Inside a wafer dryer, five 150 mm wafers, 0.675 mm thick, lie flat above one another in a PTFE holder, each on a loose ring that may touch only its outer 4 mm and must let alcohol and liquid CO2 in between the wafers. The holder's pocket is Ø151.4 and 23 mm deep, with eight slots 16 mm wide, 45° apart, that run from the pocket out through its Ø163 wall. The lowest ring bears under 2 N; the rings see 103 bar and −15 to 40 °C, are put in by hand either way up, and 200 are needed a year.

The ring must feed every gap between the wafers, whichever way it is put in. I make it of PTFE, which CO2 and alcohol leave alone and which shrinks together with the PTFE holder. So 0.4 mm of play round Ø151 is enough.

The Ø144 bore leaves 3 mm under the wafer's round edge, or 3.9 mm on one side if both have shifted. Five layers share 23 mm, so a ring can be at most 23/5 − 0.675 = 3.9 mm high; I take 3.5.

Eight notches, 1 mm deep in each face, lead the liquid in from the slots. Two lugs, 12 mm wide and 157 mm over their tips, drop into any opposite pair of slots and keep the notches in line with them. The lugs' straight sides leave 2 mm each way, for which I make the notches 20 mm wide for 16 mm slots; in fact the lugs' 2.5 mm root radii meet the slots' edges after about 0.7 mm, so the notches cover the slots with room to spare. Both faces are alike.

Outline, lugs and notches are milled on blanks parted from tube.

The model, in OpenSCAD:

```openscad
// Spacer ring. Alike on both faces. Its lugs go into any two opposite slots of the holder, so that its notches always meet them.

$fn = 360;

POCKET_D = 151.4;
RING_BORE = 144;
RING_H = 3.5;
RING_PLAY = 0.4;
NOTCHES = 8;
RING_NOTCH = [20, 1];  // width, depth
RING_LUGS = 157;  // over both lugs
LUG_W = 12;
LUG_ROOT = 2.5;  // a lug's radii
LUG_TIP = 0.5;
eps = 0.01;

module ring_of(count, circle) {
    for (k = [0 : count - 1])
        rotate([0, 0, k * 360 / count])
            translate([circle / 2, 0, 0])
                children();
}

module block(length, width, z0, z1) {
    translate([-length / 2, -width / 2, z0])
        cube([length, width, z1 - z0]);
}

module spacer_outline() {
    offset(r = -LUG_ROOT) offset(delta = LUG_ROOT)
        union() {
            circle(d = POCKET_D - RING_PLAY);
            offset(r = LUG_TIP)
                square([RING_LUGS - 2 * LUG_TIP, LUG_W - 2 * LUG_TIP], center = true);
        }
}

difference() {
    linear_extrude(RING_H)
        spacer_outline();

    translate([0, 0, -eps])
        cylinder(d = RING_BORE, h = RING_H + 2 * eps);

    // the CO2's way between the wafers
    ring_of(NOTCHES, RING_BORE) {
        block(RING_LUGS - RING_BORE + 2, RING_NOTCH[0], -eps, RING_NOTCH[1]);
        block(RING_LUGS - RING_BORE + 2, RING_NOTCH[0], RING_H - RING_NOTCH[1], RING_H + eps);
    }
}
```
